- Holds a cable bundle in place inside a robot, at three different points. A cable tie fastens the bundle to it.
- Each point offers a flat machined face with two M4 threads 12 mm apart.
- At one point the bundle hangs below the face. At the other two it runs inside a housing, and the bracket must reach in through an opening whose edge lies 6.5 to 15 mm from the line of the threads. Where it lies at 15 mm there are two bundles, 9 and 10 mm thick, one on each side of the bracket.
- Bundles are 9 to 22 mm thick. They run parallel to the line of the threads, with their centres 41 to 46 mm from the face.
- The load is the cable's own weight and its tug as the robot moves.
- The same piece should serve all three points. That makes 4,500 a year.

One shape has to work both hanging from a face and reaching in past an edge. A simple angle does this if its foot can lie on the face either way up.

I cut it from 2 mm DC01 sheet and bend it once, which suits so light a load and needs no tooling. The foot is 24 mm wide with two 4.5 mm holes 12 mm apart. The leg's middle stands 20 mm from the line of holes. With the foot turned over, the 2 mm inner bend begins 17 mm from that line, so it clears an edge at 15 mm.

The leg is 54 mm high, which carries every bundle near its top. Both its sides are flat and free there, so it can take a bundle on each. An 8 × 4 mm slot, centred 16 mm below the end, takes the cable tie. The tie passes through the slot and over the top edge, so it can't slide down the leg.

The model, in CadQuery:

```python
"""Tie bracket."""

import cadquery as cq

CLEARANCE = {3: 3.4, 4: 4.5, 5: 5.5, 6: 6.6, 8: 9, 10: 11, 12: 13.5, 14: 15.5}
TIE_WIDTH, TIE_TOE, TIE_LEG, TIE_HOLES = 24, 7, -20, [(-6, 0), (6, 0)]
LOW_TIE = (2, 54)

thick, height = LOW_TIE

back, face = TIE_LEG - thick / 2, TIE_LEG + thick / 2
radius = thick  # the inside of the bend

bracket = (
    cq.Workplane("YZ")
    .moveTo(TIE_TOE, 0)
    .lineTo(face + radius, 0)
    .tangentArcPoint((back, thick + radius), relative=False)
    .lineTo(back, height)
    .lineTo(face, height)
    .lineTo(face, thick + radius)
    .tangentArcPoint((face + radius, thick), relative=False)
    .lineTo(TIE_TOE, thick)
    .close()
    .extrude(TIE_WIDTH / 2, both=True)
)

holes = cq.Workplane("XY").pushPoints(TIE_HOLES).circle(CLEARANCE[4] / 2).extrude(thick)

# the tie goes through here
slot = (
    cq.Workplane("XZ", origin=(0, TIE_LEG + thick, height - 16))
    .placeSketch(cq.Sketch().rect(8, 4).vertices().fillet(1))
    .extrude(2 * thick)
)

result = bracket.cut(holes).cut(slot)
```
